Design the piston and rod of a double-acting air gripper, 1,500 a year. Heights run forward from the rear cap's face, where the piston rests closed.
- Cylinder: 32 bore from height 3.7 to a wall at 21.3, where the piston stops after 5.64 of travel. The wall has a 16 bore with a rod seal.
- Air: 0.6 MPa either side, through 2 mm passages at 0.8 and 19.8 that must stay open at both stops.
- A fixed 7.9 tube runs through the middle and must be sealed against.
- Cam: shoulder at 29.2 when closed, 12.46 pilot 1.8 long, M12 x 1 shank 15.5 long. It is screwed in from the front at 5 N m after the piston is in the cylinder.
- Seals: 24 x 32 x 3 outside, 8 x 12 x 2.2 on the tube.
- Magnet ring for switches: 31.4 x 27 x 3.
- Unlubricated air, greased once.

The piston is turned from 6061-T6 for low mass and hard anodised to slide in bore and wall. Rim, rod, bore and thread come from one chucking, so they run true.

Wall and stroke fix its length: 21.3 − 5.64 = 15.66 mm. At each end a land 2.5 high makes the stop, 18 across at the rear and 24 at the front. The rim therefore stays clear of the air passages, and air reaches the face round the land at once.

The rim carries the outer seal and, ahead of it, the magnet. The tube seal's groove lies behind the cam's thread, so no pressure reaches that thread. The rod keeps a 1.95 mm wall round the M12.

Once in the cylinder the piston can be held from the front only by its polished rod. A hexagon socket, 10.1 across flats and 3.5 deep, takes a 10 mm bit against the cam's 5 N m.

The model, in CadQuery:

```python
"""Piston."""

from math import cos, radians, tan
import cadquery as cq

JAW_STROKE, JAW_LASH = 4, 0.1  # the piston also takes up the hooks' backlash
WEDGE_ANGLE = 36  # from the axis
WEDGE_SLOPE = tan(radians(WEDGE_ANGLE))
PISTON_STROKE = (JAW_STROKE + JAW_LASH) / WEDGE_SLOPE
EDGE = 0.3  # broken edges and lead-ins
SEAL_LEAD, SEAL_LEAD_ANGLE = 1.0, 20  # where a seal is pushed over an edge
SEAL_LEAD_R = SEAL_LEAD * tan(radians(SEAL_LEAD_ANGLE))
HARD_COAT = 0.0125
BORE_PLAY = PILOT_PLAY = 0.05 + 4 * HARD_COAT
DRILL_POINT = 118
BORE_D, BORE_END = 32, 30
ROD_BORE_D = 16
CLIP_Z = 2.5
CAM_Z = 37.9
CAM_PILOT_D = 12.5
CAM_PILOT_L = 1.8
CAM_THREAD = 12
CAM_PITCH = 1
CAM_SHANK_L = 15.5
CLIP_T = 1.5
CAP_Z = CLIP_Z + CLIP_T
CAP_T = 4.7
PISTON_Z = CAP_Z + CAP_T
PISTON_D, ROD_D = BORE_D - BORE_PLAY, ROD_BORE_D - BORE_PLAY
PISTON_L, ROD_END = BORE_END - PISTON_STROKE - PISTON_Z, CAM_Z - PISTON_Z
REAR_LAND_D, FRONT_LAND_D, LAND_H = 18, 24, 2.5  # the lands keep both ports open at the stroke's ends
ROD_THREAD_DEPTH, ROD_DRILL_DEPTH = CAM_SHANK_L + 1.5 * CAM_PITCH, CAM_SHANK_L + 3.2 * CAM_PITCH
HEX_AF, HEX_DEPTH = 10.1, 3.5  # socket for a 10 mm hexagon bit, to ISO 4762 when coated
HEX_DRILL, HEX_DRILL_DEPTH, HEX_MOUTH_D = 10.2, 5, 11.9  # with room for the broach's chips
MAGNET_Z = 8.8
MAGNET_ID = 27
MAGNET_W = 3
MAGNET_GROOVE_W = MAGNET_W + 0.1
TUBE_SEAT_D = 8
PISTON_GROOVE = (24, 3.25, 6.1)
PISTON_TUBE_GROOVE = (12, 2.5, 7.6)


def point_length(d):
    return d / 2 / tan(radians(DRILL_POINT / 2))


def turned(points, grooves=()):
    """A turned piece from its corners (r, z), less its grooves: (open at this diameter, floor diameter, width, middle)."""
    body = cq.Workplane("XZ").polyline(points).close().revolve(360, (0, 0, 0), (0, 1, 0))
    for mouth_d, floor_d, width, z in grooves:
        ring = (
            cq.Workplane("XZ")
            .moveTo(mouth_d / 2, z)
            .rect(abs(floor_d - mouth_d), width)
            .revolve(360, (0, 0, 0), (0, 1, 0))
        )
        body = body.cut(ring)
    return body


def piston_rear():
    """The piston's outside from its rear land to its rim."""
    land, rim = REAR_LAND_D / 2, PISTON_D / 2
    return [(land - EDGE, 0), (land, EDGE), (land, LAND_H), (rim - EDGE, LAND_H), (rim, LAND_H + EDGE)]


def piston_front():
    """The piston's outside from its rim to the rod's end."""
    rim, land, rod, face = PISTON_D / 2, FRONT_LAND_D / 2, ROD_D / 2, PISTON_L - LAND_H
    return [(rim, face - EDGE), (rim - EDGE, face), (land, face), (land, PISTON_L - EDGE), (land - EDGE, PISTON_L),
            (rod, PISTON_L), (rod, ROD_END - SEAL_LEAD), (rod - SEAL_LEAD_R, ROD_END)]


def rod_mouth():
    """The seat for the cam's pilot, from the rod's end to the thread."""
    pilot, depth = CAM_PILOT_D / 2, CAM_PILOT_L + EDGE
    return [(pilot + EDGE, ROD_END), (pilot, ROD_END - EDGE), (pilot, ROD_END - depth), (CAM_THREAD / 2, ROD_END - depth - pilot + CAM_THREAD / 2)]


seat, core = TUBE_SEAT_D / 2, CAM_THREAD - CAM_PITCH
inside = [(CAM_THREAD / 2, ROD_END - ROD_THREAD_DEPTH), (core / 2, ROD_END - ROD_THREAD_DEPTH), (core / 2, ROD_END - ROD_DRILL_DEPTH),
          (seat, ROD_END - ROD_DRILL_DEPTH - point_length(core - TUBE_SEAT_D)), (seat, HEX_DRILL_DEPTH + point_length(HEX_DRILL - TUBE_SEAT_D)),
          (HEX_DRILL / 2, HEX_DRILL_DEPTH), (HEX_DRILL / 2, (HEX_MOUTH_D - HEX_DRILL) / 2), (HEX_MOUTH_D / 2, 0)]
grooves = [(PISTON_D, *PISTON_GROOVE), (PISTON_D, MAGNET_ID, MAGNET_GROOVE_W, MAGNET_Z + MAGNET_W / 2), (TUBE_SEAT_D, *PISTON_TUBE_GROOVE)]
hexagon = cq.Workplane("XY").polygon(6, HEX_AF / cos(radians(30))).extrude(HEX_DEPTH)
piston = turned(piston_rear() + piston_front() + rod_mouth() + inside, grooves).cut(hexagon)

result = piston
```
